Each leg of a drone's landing gear is held under the hub by one of these sockets, at 6,000 a year. The hub's underside is a flat 3 mm plate, through which four M2.5 screws come down on a 25 mm square centred on the leg. The leg is a 16 mm tube that leans outward 19 degrees from vertical, with a 2.7 mm fore-and-aft cross hole 11 mm from its upper end. Its foot stands 117 mm outboard of the socket's centre and is pushed up with 122.5 N; on a smooth floor nothing else supports it. The leg must not rock, and it must come out with hand tools.

The foot load bends the socket off the plate with 122.5 N × 117 mm, or 14.3 N m. Tipping about the flange's outer edge, the two inboard screws share 122.5 N × 101 mm / 28.5 mm, or about 435 N. They hold in headed brass inserts fitted from below, so the heads pull against the flange and not only on the knurl.

A leaning bore on a flat flange is a moulding, here in PA6-GF30. The flange is 32 mm square and 4 mm thick. The barrel is 20 mm across, which leaves 2 mm of wall, and a 2 mm gusset ties it to the flange.

The strut bottoms on a ledge 19 mm inside the mouth, and a cross screw pins it. A pin alone would let it rock, so the barrel is slit 1.2 mm wide on the inboard side and a pinch screw closes it. Pockets hold that screw's head and nut. The hold at the full 14.3 N m remains to be tested.

The model, in CadQuery:

```python
"""Leg socket."""

import math
import cadquery as cq

SCREW_HOLE = 2.7
DRAFT = 1
STRUT_D = 16
SPLAY = 19
FLANGE, FLANGE_T, FLANGE_R, FLANGE_PITCH = 32, 4, 3, 25
INSERT_HOLE = 3.5
SOCKET_D, SOCKET_L, SOCKET_PIN, SOCKET_PAD, SOCKET_BLEND, GUSSET_T, GUSSET_H = 20, 19, 11, 6, 1.5, 2, 11
SOCKET_THROAT, SLIT_W, SLIT_FROM, PIN_FACE = 13, 1.2, 6, 10.25
PINCH_OUT, PINCH_AT, PINCH_R, PINCH_W, PINCH_FLOOR = 12, 14.5, 4.2, 12, 4.2  # the lugs at the socket's slit
PINCH_HEAD, PINCH_NUT = 4.8, 5.1  # their pockets
CLAMP_DRAFT = 0.5


def sin(degrees):
    return math.sin(math.radians(degrees))


def cos(degrees):
    return math.cos(math.radians(degrees))


BOTH = (1, -1)
FLANGE_HOLES = [(i * FLANGE_PITCH / 2, j * FLANGE_PITCH / 2) for i in BOTH for j in BOTH]
STRUT_SEAT = cq.Location((0, 0, -FLANGE_T), (0, 1, 0), 180 - SPLAY)  # in the socket: z runs down the strut, x toward the slit
PINCH = cq.Location((PINCH_OUT, 0, PINCH_AT), (1, 0, 0), 90)  # the pinch screw, from the strut's seat


def socket_bore():
    """The room for the strut as clamped, with its lead-in, the throat above its seat, and the slit."""
    r, lead = STRUT_D / 2, 0.5
    points = [(0, -2 * FLANGE_T), (SOCKET_THROAT / 2 - 0.2, -2 * FLANGE_T), (SOCKET_THROAT / 2, 0), (r, 0), (r, SOCKET_L - lead), (r + lead, SOCKET_L), (0, SOCKET_L)]
    slit = (
        cq.Workplane("XY", origin=(0, 0, SLIT_FROM))
        .rect(PINCH_OUT + PINCH_R + 1, SLIT_W, centered=(False, True))
        .extrude(SOCKET_L - SLIT_FROM, taper=-CLAMP_DRAFT)
    )
    room = cq.Workplane("XZ").polyline(points).close().revolve(360, (0, 0, 0), (0, 1, 0)).union(slit)
    return cq.Workplane(obj=room.val().moved(STRUT_SEAT))


def socket_moulding():
    """The flange's top lies on z = 0, and the strut leans toward +x. The slit and its pinch screw are on the inboard side. The mould parts on y = 0."""
    half, slope = FLANGE / 2, sin(CLAMP_DRAFT)
    edge, middle = FLANGE_T - (half - FLANGE_PITCH / 2) * slope, FLANGE_T + FLANGE_PITCH / 2 * slope
    axis, barrel = (GUSSET_H - FLANGE_T) * sin(SPLAY) / cos(SPLAY), SOCKET_D / 2 / cos(SPLAY)
    across = cq.Plane(STRUT_SEAT * PINCH)
    pin = cq.Plane(STRUT_SEAT * cq.Location((0, 0, SOCKET_PIN), (1, 0, 0), 90))

    tube = (
        cq.Workplane(cq.Plane(STRUT_SEAT * cq.Location((0, 0, -FLANGE_T))))
        .circle(SOCKET_D / 2)
        .extrude(SOCKET_L + FLANGE_T)
    )
    neck = (
        cq.Workplane("XY")
        .rect(FLANGE - FLANGE_R, FLANGE - FLANGE_R)
        .extrude(-edge)
        .union(tube)
        .cut(cq.Workplane("XY").rect(2 * FLANGE, 2 * FLANGE).extrude(FLANGE))
        .edges("%ELLIPSE")
        .edges("<Z")
        .fillet(SOCKET_BLEND)
    )

    corners = [(half, -half), (half + half * slope, 0), (half, half), (-half, half), (-half - half * slope, 0), (-half, -half)]
    outline = cq.Sketch().polygon(corners + corners[:1]).vertices().fillet(FLANGE_R)
    section = (
        cq.Workplane("YZ")
        .polyline([(-half, 0), (-half, -edge), (0, -middle), (half, -edge), (half, 0)])
        .close()
        .extrude(FLANGE, both=True)
    )
    flange = cq.Workplane("XY").placeSketch(outline).extrude(-2 * FLANGE_T).intersect(section)

    gusset = (
        cq.Workplane("XZ")
        .polyline([(1 - half, -edge), (axis - barrel + 0.2, -GUSSET_H), (axis + barrel - 0.2, -GUSSET_H), (half - 0.5, -edge)])
        .close()
        .extrude(GUSSET_T / 2, both=True)
    )
    lugs = (
        cq.Workplane(across)
        .center(-PINCH_R, 0)
        .slot2D(4 * PINCH_R, 2 * PINCH_R)
        .extrude(PINCH_W / 2, both=True, taper=DRAFT)
    )
    pads = cq.Workplane(pin).circle(SOCKET_PAD / 2).extrude(PIN_FACE, both=True)

    pin_hole = cq.Workplane(pin).circle(SCREW_HOLE / 2).extrude(SOCKET_D, both=True)
    pinch_hole = cq.Workplane(across).circle(SCREW_HOLE / 2).extrude(PINCH_W / 2, both=True)
    head = cq.Workplane(across).workplane(offset=PINCH_FLOOR).circle(PINCH_HEAD / 2).extrude(PINCH_W / 2)
    nut = (
        cq.Workplane(across)
        .transformed(rotate=(0, 0, 30), offset=(0, 0, -PINCH_FLOOR))
        .polygon(6, PINCH_NUT / cos(30))
        .extrude(-PINCH_W / 2)
    )
    return (
        flange.union(neck)
        .union(gusset)
        .union(lugs)
        .union(pads)
        .cut(pin_hole)
        .cut(pinch_hole)
        .cut(head)
        .cut(nut)
        .cut(socket_bore())
    )


inserts = cq.Workplane("XY").pushPoints(FLANGE_HOLES).circle(INSERT_HOLE / 2).extrude(-(FLANGE_T + 1))

result = socket_moulding().cut(inserts)
```
